A hook stick pulls a switch handle with up to 250 N at 250 mm, and a shaft must take that 62.5 N m through the wall of a bus plug to its mechanism; 600 are needed a year, for a few thousand operations. From the inner face of the outer bearing plate, which is 4 mm thick with a 24 mm hole, the 6 mm handle begins 68 mm outward, beyond a loose sleeve of 24 mm bore, and inward lie a driver from 8.6 to 14.6 mm, then cranks and a rotor arm that turn freely on 16 mm bores, and a second plate with a 16 mm hole from 41.2 to 45.2 mm. Handle and driver have 24 mm holes with parallel flats 18 mm apart, a spring loads the cranks with 2,180 N at 25 mm inward, and the shaft may not wander endways.

Torque enters at one end, and a spring bends the other. The shaft is C45, turned from both ends because its largest diameter is in the middle, then milled, tapped and zinc plated.

The journal is 15.7 mm, 0.3 mm under its bores. With 2,180 N between plates 45 mm apart it sees 2,180 × 17.9 × 27.3 / 45.2 = 23.6 N m, or 62 MPa. Outward it is 23.7 mm thick.

Two pairs of flats, 17.7 mm apart and in line, drive handle and driver. The handle's end is the weakest in torsion, as it is tapped M12: as a tube of 17.7 mm round a 12 mm hole it sees 73 MPa.

A 32 mm collar bears on the inside of the outer plate, and the sleeve stops it the other way. The driver slips on over the journal. The shaft ends 0.5 mm inside the handle's outer face, so the end bolt clamps the handle.

The part in build123d (millimetres):

```python
"""Shaft. Z runs outward from the journal's free end; the outer plate's inner face is at Z = 46.2."""

from build123d import *

GAP = 0.2
PLAY = 0.3
HANDLE_X = 269
HANDLE_T = 6
PAN_X = 201
FRAME_T = 4
DRIVER_T = 6
SLIDE_T = 3
CRANK_T = 4
ARM_T = 5
STRUT_T = 3
COLLAR_D = 32
COLLAR_T = 8.4
DRIVER_X = PAN_X - COLLAR_T - DRIVER_T - GAP
SLIDE_X = DRIVER_X - SLIDE_T - GAP
CRANK_X = (SLIDE_X - CRANK_T - GAP, SLIDE_X - 2 * (CRANK_T + GAP) - 2 * (STRUT_T + GAP))
ARM_X = CRANK_X[1] - ARM_T - GAP
INNER_X = ARM_X - 3 - FRAME_T - 2 * GAP
SHAFT_X = INNER_X - 1
SHAFT_D = 24
SHAFT_AF = 18
JOURNAL_D = 16
SHAFT_L, JOURNAL_L, COLLAR_AT, SHAFT_THREAD = HANDLE_X + HANDLE_T - 0.5 - SHAFT_X, DRIVER_X - GAP / 2 - SHAFT_X, PAN_X - COLLAR_T - SHAFT_X, 25
SHAFT_FLATS = [(JOURNAL_L, COLLAR_AT), (HANDLE_X - SHAFT_X, SHAFT_L)]
TAP_DRILL = {4: 3.3, 6: 5, 8: 6.8, 12: 10.2, 20: 17.5}
DOWN = Rot(X=180)
CUT = Mode.SUBTRACT
FOOTED = (Align.CENTER, Align.CENTER, Align.MIN)


def make_blind_thread(d, depth):
    """Room of a tapped hole, with the drill's run-on under it."""
    with BuildPart() as room:
        Cylinder(d / 2, depth, align=FOOTED)
        Cylinder(TAP_DRILL[d] / 2, depth + d / 2, align=FOOTED)
    return room.part


with BuildPart() as shaft:
    Cylinder((JOURNAL_D - PLAY) / 2, JOURNAL_L, align=FOOTED)
    with Locations((0, 0, JOURNAL_L)):
        Cylinder((SHAFT_D - PLAY) / 2, SHAFT_L - JOURNAL_L, align=FOOTED)
    chamfer(shaft.edges().sort_by(Axis.Z)[0], 0.5)
    with Locations((0, 0, COLLAR_AT)):
        Cylinder(COLLAR_D / 2, COLLAR_T, align=FOOTED)
    for start, end in SHAFT_FLATS:
        with Locations((0, 0, start)), GridLocations(SHAFT_AF - PLAY + 6, 0, 2, 1):
            Box(6, SHAFT_D, end - start, align=FOOTED, mode=CUT)
    add(Pos(0, 0, SHAFT_L) * DOWN * make_blind_thread(12, SHAFT_THREAD), mode=CUT)

result = shaft.part
```
